Between stator and encoder of a servo motor sits a housing for the brake and rear bearing. z runs rearward from its front face; x, y from the axis, seen from the rear.

- Front: stator housing, bore 52 JS6; M3 tie screws at (±25.8, ±13), heads seated at z 6.5. A ring board, 46.6 across, reaches z 5, and the insulating sleeve round it, 47.7 across, z 6.5.
- Brake: 40 across, back at z 31.5, three M3 screws from behind on a 32.5 circle. Its gap at z 13.4 is set from above, with a set screw in its hub at z 7.55. A guard round it, 42 across, keeps the leads off from z 9 to 30; a feeler gauge passes its 7 mm window on top, at z 14.
- Bearing 26 x 8 at z 33 to 41, located both ways, with a 0.3 shim.
- Encoder feet at z 45, M3 at (±22.4, 0); one M3 earth screw.
- Encoder housing from z 31.5, bore 51; M3 screws at (±15.5, ±25.3) and (±25.8, 19.5).
- Dowels, 2 mm, at (8, -27.3).
- Seven leads, up to 1.7 mm, pass rearward.

Outside 60 square. Bearing 46 N, brake 2.2 N m, IP65. 1,500 a year.

Nearly every face here carries something, so the piece is milled and turned from 6061-T6 square bar.

The end wall runs on rearward as a boss to z 45. The bearing is sunk into it against a 1.5 mm lip and kept by a shim and a ring in a 27.2 mm groove. A shallow 40 mm bore in the wall's front centres the brake.

The front spigot is 51.99 h6, since it centres the rotor. The boss is 50.9, as it only guides the encoder housing. Both carry an O-ring.

The upper corners are left full, because the screws at (±25.8, 19.5) need metal for their threads. The lower ones are recessed. Tie-screw heads sink in 25 mm deep counterbores.

An 18 mm opening in the top at z 15 lets a feeler gauge reach the brake's gap, and a key the hub's set screw. Round it are an O-ring seat and four blind M3 threads for a lid. The leads pass a curved slot, 6 mm wide, low in the wall. Sharp edges there can cut the insulation of the 230 V phase leads, so both its mouths are rounded by 0.3 mm, the front one outside the brake's bore, where the leads enter. The ledge outside the slot is only 0.4 mm wide there, and has no room for a much larger radius.

CAD program (FreeCAD, mm):

```python
"""Brake housing, with its front face at z = 0.

Stations along the motor, such as BRAKE_WALL_Y and PLATE_Y, count from the motor's mounting face, 88.5 mm further forward.
"""

import math
import FreeCAD as App
import Part
from FreeCAD import Vector

FRAME = 60
SHIELD_L = 21
STATOR_HOUSING_L = 67.5
BRAKE_HOUSING_L = 31.5
STATOR_HOUSING_Y = SHIELD_L
BRAKE_HOUSING_Y = STATOR_HOUSING_Y + STATOR_HOUSING_L
ENCODER_HOUSING_Y = BRAKE_HOUSING_Y + BRAKE_HOUSING_L
RECESS_WALL, RECESS_R, RIB_R = 19.5, 3.5, 1  # the wall is in line with the stator housing's recesses
LOWER_RECESS_R = 6.5
BRAKE_CORNER = 1
LEAD_IN = 0.4
BORE_D, STATOR_D, SPIGOT_PLAY = 51, 52, 0.04
REGISTER_PLAY = 0.01  # this spigot and the front shield's centre the rotor in the stator housing, whose bores open a little more when the stator is shrunk in
SPIGOT_L = 4.5
WINDING_ROOM_D = 48
O_GROOVE_W = 1.5
O_GROOVE_DEPTH = 0.75
O_GROOVE_AT = 1.3
DOWEL_D = 2
DOWEL_HOLE = 4
DOWEL_AT = (8, -27.3)
DOWEL_CLEAR = 2.1  # the spigot centres, and the dowel only clocks
PITCH = {2.5: 0.45, 3: 0.5}
M3_CLEAR = 3.4
M3_COUNTERBORE = 6
DRILL_POINT = 118
TIE_L, TIE_GRIP, TIE_X, TIE_Y = 80, 6, 25.8, 13  # M3 of class 10.9, as the ribs have no room for M4
TIE_HEAD_Y = SHIELD_L - TIE_GRIP + TIE_L
REAR_X = 15.5
REAR_Y = 25.3
HOUSING_SCREW_Y = 19.5
M3_DEEP = (3, 7, 8)
M3_SHORT = (3, 5, 6)
RING_26 = (26, 27.2, 1.2, 1.3)
SHIM_T = 0.3
BRAKE_WALL_Y, BRAKE_PILOT, BOSS_L = 120, 1.5, 13.5
LIP_D, LIP_T, BOSS_PLAY = 22, 1.5, 0.1  # the boss centres only the encoder housing
REAR_BEARING, REAR_BEARING_Y = (10, 26, 8), BRAKE_WALL_Y + LIP_T  # 6000
REAR_BEARING_END = REAR_BEARING_Y + REAR_BEARING[2]
REAR_RING_Y = REAR_BEARING_END + SHIM_T
WIRE_SLOT_R, WIRE_SLOT_W, WIRE_SLOT_FROM, WIRE_SLOT_TO = 20.6, 6, 250, 300
WIRE_SLOT_ROUND = 0.3  # spares the leads' insulation; the ledge outside the slot's front mouth is only 0.4 wide
EARTH_R, EARTH_ANGLE = 21.5, 225
PLATE_Y = 103.5
PLATE_PITCH = 20.5
OPENING_D, OPENING_SEAT_D = 18, 22.2  # a feeler gauge reaches the brake's gap here, and a key its set screw
BRAKE_D = 40
BRAKE_CIRCLE = 32.5
BRAKE_SCREW_ANGLES = (90, 210, 330)
SUPPORT_X = 22.4


def polar(radius, angle):
    return radius * math.cos(math.radians(angle)), radius * math.sin(math.radians(angle))


def four(x, y):
    return [(x, y), (-x, y), (-x, -y), (x, -y)]


def turned(point, angle):
    """A corner (x, y, radius) turned about the axis."""
    c, s = polar(1, angle)
    return (point[0] * c - point[1] * s, point[0] * s + point[1] * c, *point[2:])


TIES = four(TIE_X, TIE_Y)
REAR_SCREWS = four(REAR_X, REAR_Y)
HOUSING_SCREWS = four(TIE_X, HOUSING_SCREW_Y)[:2]
BRAKE_SCREWS = [polar(BRAKE_CIRCLE / 2, a) for a in BRAKE_SCREW_ANGLES]
SUPPORT_SCREWS = [(SUPPORT_X, 0), (-SUPPORT_X, 0)]
EARTH_AT = polar(EARTH_R, EARTH_ANGLE)
PLATE_SCREWS = four(PLATE_PITCH / 2, PLATE_PITCH / 2)


def square_corners(clip):
    """The frame's square with its corners cut off, anticlockwise."""
    h = FRAME / 2
    return all_round([(h, h - clip), (h - clip, h)])


def all_round(corners):
    return [turned(p, 90 * k) for k in range(4) for p in corners]


def recess_corners(radius=RECESS_R):
    """One corner recess from face to face, anticlockwise about the axis."""
    return [(FRAME / 2, RECESS_WALL, RIB_R), (RECESS_WALL, RECESS_WALL, radius), (RECESS_WALL, FRAME / 2, RIB_R)]


def brake_corners():
    """Full corners above, recesses below."""
    return square_corners(BRAKE_CORNER)[:4] + all_round(recess_corners(LOWER_RECESS_R))[6:]


def o_groove(bore, face, way):
    """From where to where the O-ring groove lies on a spigot that leaves its face that way, and its diameter."""
    return (*sorted((face + way * O_GROOVE_AT, face + way * (O_GROOVE_AT + O_GROOVE_W))), bore - 2 * O_GROOVE_DEPTH)


def spigot_outline(bore, face, length, play=SPIGOT_PLAY):
    """From the spigot's tip to its shoulder."""
    r, tip = (bore - play) / 2, face + length
    return [(r - LEAD_IN, tip), (r, tip - math.copysign(LEAD_IN, length)), (r, face)]


def bore_outline(diameter, mouth, floor, lead_in=LEAD_IN):
    """From the chamfered mouth to the floor; lead_in is the chamfer's length."""
    r = diameter / 2
    return [(r + LEAD_IN, mouth), (r, mouth + math.copysign(lead_in, floor - mouth)), (r, floor)]


def ring_groove(ring, start):
    """From where to where the groove lies for a ring that begins there, and its diameter."""
    _, diameter, thickness, width = ring
    return start + (thickness - width) / 2, start + (thickness + width) / 2, diameter


BRAKE_WALL, BRAKE_BOSS_END = BRAKE_WALL_Y - BRAKE_HOUSING_Y, BRAKE_HOUSING_L + BOSS_L
BRAKE_FLOOR = BRAKE_WALL - BRAKE_PILOT
BRAKE_ROOM = bore_outline(WINDING_ROOM_D, -SPIGOT_L, BRAKE_FLOOR) + bore_outline(BRAKE_D, BRAKE_FLOOR, BRAKE_WALL)
REAR_SEAT = bore_outline(REAR_BEARING[1], BRAKE_BOSS_END, BRAKE_WALL + LIP_T)
REAR_GROOVE = ring_groove(RING_26, REAR_RING_Y - BRAKE_HOUSING_Y)


def outline(corners):
    """A polygon whose corners are sharp (x, y), or square and rounded (x, y, radius)."""
    points = [Vector(c[0], c[1], 0) for c in corners]
    bends = []
    for i, corner in enumerate(corners):
        p = points[i]
        if len(corner) == 2:
            bends.append([p])
            continue
        radius = corner[2]
        back = (points[i - 1] - p).normalize()
        ahead = (points[(i + 1) % len(points)] - p).normalize()
        middle = p + (back + ahead) * (radius * (1 - math.sqrt(0.5)))
        bends.append([p + back * radius, middle, p + ahead * radius])
    edges = []
    for bend, following in zip(bends, bends[1:] + bends[:1]):
        if len(bend) == 3:
            edges.append(Part.Arc(*bend).toShape())
        edges.append(Part.LineSegment(bend[-1], following[0]).toShape())
    return Part.Face(Part.Wire(edges))


def revolved(points, to_axis=True):
    """A turned solid from (radius, z), its half section closed along the axis."""
    if to_axis:
        points = [(0, points[0][1]), *points, (0, points[-1][1])]
    section = Part.makePolygon([Vector(r, 0, z) for r, z in [*points, points[0]]])
    return Part.Face(section).revolve(Vector(0, 0, 0), Vector(0, 0, 1), 360)


def ring(start, end, diameter, other):
    return revolved([(diameter / 2, start), (other / 2, start), (other / 2, end), (diameter / 2, end)], False)


def point_length(diameter):
    return diameter / 2 / math.tan(math.radians(DRILL_POINT / 2))


def core_drill(size):
    return size - PITCH[size]


def drill(plane, spots, diameter, depth, pointed=True):
    """Holes sunk from a plane, against its normal."""
    holes = []
    for x, y in spots:
        holes.append(Part.makeCylinder(diameter / 2, depth, Vector(x, y, -depth)))
        if pointed:
            length = point_length(diameter)
            holes.append(Part.makeCone(0, diameter / 2, length, Vector(x, y, -depth - length)))
    return [h.transformed(plane.toMatrix()) for h in holes]


def tap(plane, spots, thread):
    size, depth, drilled = thread
    return drill(plane, spots, core_drill(size), drilled) + drill(plane, spots, size, depth, pointed=False)


def rear_face(z):
    return App.Placement(Vector(0, 0, z), App.Rotation())


def front_face(z):
    """Seen from the front: x is reversed."""
    return App.Placement(Vector(0, 0, z), App.Rotation(Vector(0, 1, 0), 180))


def top_face(z):
    """The body's top, with its y along the motor."""
    return App.Placement(Vector(0, FRAME / 2, z), App.Rotation(Vector(0, 1, 1), 180))


FRONT_DOWEL = (-DOWEL_AT[0], DOWEL_AT[1])


def spigot(bore, face, length, play=SPIGOT_PLAY):
    """A spigot with its O-ring groove."""
    body = revolved(spigot_outline(bore, face, length, play))
    return body.cut(ring(*o_groove(bore, face, math.copysign(1, length)), bore))


def arc_slot(radius, width, start, end, z):
    """A round-ended slot along an arc about the axis."""
    def at(r, angle, along=0):
        x, y = polar(r, angle)
        dx, dy = polar(along, angle + 90)
        return Vector(x + dx, y + dy, z)

    inner, outer, middle = radius - width / 2, radius + width / 2, (start + end) / 2
    arcs = [
        Part.Arc(at(outer, start), at(outer, middle), at(outer, end)),
        Part.Arc(at(outer, end), at(radius, end, width / 2), at(inner, end)),
        Part.Arc(at(inner, end), at(inner, middle), at(inner, start)),
        Part.Arc(at(inner, start), at(radius, start, -width / 2), at(outer, start)),
    ]
    return Part.Face(Part.Wire([a.toShape() for a in arcs]))


housing = outline(brake_corners()).extrude(Vector(0, 0, BRAKE_HOUSING_L))
housing = housing.fuse(spigot(STATOR_D, 0, -SPIGOT_L, REGISTER_PLAY))
housing = housing.fuse(spigot(BORE_D, BRAKE_HOUSING_L, BOSS_L, BOSS_PLAY)).removeSplitter()
housing = housing.cut(revolved(BRAKE_ROOM))
housing = housing.cut(revolved(REAR_SEAT))
housing = housing.cut(Part.makeCylinder(LIP_D / 2, BRAKE_BOSS_END - BRAKE_FLOOR, Vector(0, 0, BRAKE_FLOOR)))
housing = housing.cut(ring(*REAR_GROOVE, REAR_BEARING[0]))

# end wall: way for the leads, brake screws, torque support, earth
boss = rear_face(BRAKE_BOSS_END)
slot = arc_slot(WIRE_SLOT_R, WIRE_SLOT_W, WIRE_SLOT_FROM, WIRE_SLOT_TO, BRAKE_FLOOR)
housing = housing.cut(slot.extrude(Vector(0, 0, BRAKE_BOSS_END - BRAKE_FLOOR)))
# the slot's mouths are its edges on the wall's two faces, below the bearing; the brake covers the rest of the front one
mouths = [e for e in housing.Edges if e.CenterOfMass.y < -REAR_BEARING[1] / 2 and any(abs(e.CenterOfMass.z - z) < 1e-4 for z in (BRAKE_FLOOR, BRAKE_BOSS_END))]
housing = housing.makeFillet(WIRE_SLOT_ROUND, mouths)
housing = housing.cut(drill(boss, BRAKE_SCREWS, M3_CLEAR, BRAKE_BOSS_END - BRAKE_WALL, pointed=False))
housing = housing.cut(tap(boss, [*SUPPORT_SCREWS, EARTH_AT], M3_DEEP))

# rear face: tie screws, threads for the rear and housing screws
rear = rear_face(BRAKE_HOUSING_L)
housing = housing.cut(drill(rear, TIES, M3_CLEAR, BRAKE_HOUSING_L, pointed=False))
housing = housing.cut(drill(rear, TIES, M3_COUNTERBORE, ENCODER_HOUSING_Y - TIE_HEAD_Y, pointed=False))
housing = housing.cut(tap(rear, REAR_SCREWS + HOUSING_SCREWS, M3_DEEP))
housing = housing.cut(drill(rear, [DOWEL_AT], DOWEL_D, DOWEL_HOLE))
housing = housing.cut(drill(front_face(0), [FRONT_DOWEL], DOWEL_CLEAR, DOWEL_HOLE))

# top: the opening under the blanking plate, with the seat of its O-ring
top = top_face(PLATE_Y - BRAKE_HOUSING_Y)
housing = housing.cut(drill(top, [(0, 0)], OPENING_D, FRAME / 2, pointed=False))
housing = housing.cut(drill(top, [(0, 0)], OPENING_SEAT_D, O_GROOVE_DEPTH, pointed=False))
housing = housing.cut(tap(top, PLATE_SCREWS, M3_SHORT))

result = housing
Part.show(result)
```
